An extractor fan sits outside on the back wall of a washing cabinet. It needs a guard against fingers and knocks that still lets the damp air out.

The fan is 80 x 80 mm and 25 mm deep, with its back flat on the wall. It has four screw holes on a 71.5 mm square, for M4 screws that run right through into the wall. The air duct is 76 mm across; the motor, 35 mm across, fills its middle, and four struts 4.2 mm wide run from it up, down and to both sides, all flush with the fan's outer face. The blades turn 4.4 mm behind the fan's outer face. A 5 mm lead leaves at the middle of the lower side and needs a rubber grommet that fits a hole of 8 mm in 1 mm sheet.

Leave at least 1,000 mm² open in front of the fan. The air is warm and moist, and condensate must be able to run out. 3,000 a year.

The screws already pass through the fan, so the guard can share them. It is a square pan of 1 mm DC01, cut by laser, folded on four sides and powder coated. It is 92 mm across, which leaves 5 mm round the fan for the lead to turn in.

The face has 61 holes of 5 mm: one in the middle and rings of 6, 12, 18 and 24. They measure 61 x 19.6 = 1,196 mm², all within the duct's circle, but the motor covers the middle hole and nearly all of the two inner rings, and the struts cover six holes more. That leaves 36 x 19.6 = 707 mm², or about 740 with the slivers beside motor and struts, so the face as drawn misses the 1,000 mm² by about 260. A finger doesn't pass, and its tip stays clear of the blades, though only just: they turn 1 + 4.4 = 5.4 mm behind the guard's outer face, and ISO 13857 asks 5 mm for round holes of this size. Before it is made, the holes must become 4 mm, for which 2 mm is enough, in rings of 20, 26, 32 and 38 at radii of 19.5, 25, 30.5 and 36 mm. Each strut covers at most one hole's area in a ring, so at least (116 - 16) x 12.6 = 1,260 mm² then stay open. Four 4.5 mm holes on the 71.5 mm square take the screws.

The pan is 25 mm deep outside and so only 24 inside. Its face clamps the fan, and its rim stays 1 mm off the wall, where condensate runs out. The grommet's 8 mm hole is in the lower side, so water on the lead runs down and away from the fan.

The model, in CadQuery:

```python
"""Fan cover. Origin: the middle of its outer face; z points to the wall and y up."""

import math
import cadquery as cq

SKIN = 1.0  # thickness of the sheet
CORNER_GAP = 0.2  # a flange stops so far short of a corner
CLEAR = {3: 3.4, 4: 4.5, 5: 5.5, 6: 6.6, 8: 9, 10: 11, 12: 13.5}  # holes for screws
FAN_GROMMET = (8, 5)
VENT_D, VENT_RINGS = 5, ((8, 6), (16, 12), (24, 18), (32, 24))  # radius and number of holes
FAN_COVER = 92
FAN_T = 25  # depth of the frame
FAN_P = 71.5  # pitch of the four screw holes


def sin(degrees):
    return math.sin(math.radians(degrees))


def cos(degrees):
    return math.cos(math.radians(degrees))


def flange(length, offset, depth, t):
    """A bend and a square flange at -y, depth high outside, its outer face at the offset from the middle."""
    y, r = 2 * t - offset, 2 * t
    return (
        cq.Workplane("YZ")
        .moveTo(y, 0)
        .threePointArc((y - r * sin(45), r - r * cos(45)), (y - r, r))
        .lineTo(y - r, depth)
        .lineTo(y - t, depth)
        .lineTo(y - t, r)
        .threePointArc((y - t * sin(45), r - t * cos(45)), (y, t))
        .close()
        .extrude(length / 2, both=True)
    )


def pan(length, width, depth, t):
    """A tray on z = 0 with four sides folded up."""
    x, y = length - 4 * t, width - 4 * t
    tray = cq.Workplane("XY").box(x, y, t, centered=(True, True, False))
    for angle, along, across in ((0, x, width), (90, y, length), (180, x, width), (270, y, length)):
        side = flange(along - 2 * CORNER_GAP, across / 2, depth, t)
        tray = tray.union(side.rotate((0, 0, 0), (0, 0, 1), angle))
    return tray


def vent_holes(x, y):
    return [(x, y)] + [(x + r * cos(360 * k / n), y + r * sin(360 * k / n)) for r, n in VENT_RINGS for k in range(n)]


floor = cq.Workplane("XY", origin=(0, 0, SKIN))
front = cq.Workplane("XZ", origin=(0, -FAN_COVER / 2, FAN_T / 2))

cover = (
    pan(FAN_COVER, FAN_COVER, FAN_T, SKIN)
    .copyWorkplane(floor)
    .pushPoints(vent_holes(0, 0))
    .hole(VENT_D)
    .copyWorkplane(floor)
    .rarray(FAN_P, FAN_P, 2, 2)
    .hole(CLEAR[4])
    .copyWorkplane(front)
    .hole(FAN_GROMMET[0], 2 * SKIN)
)

result = cover
```
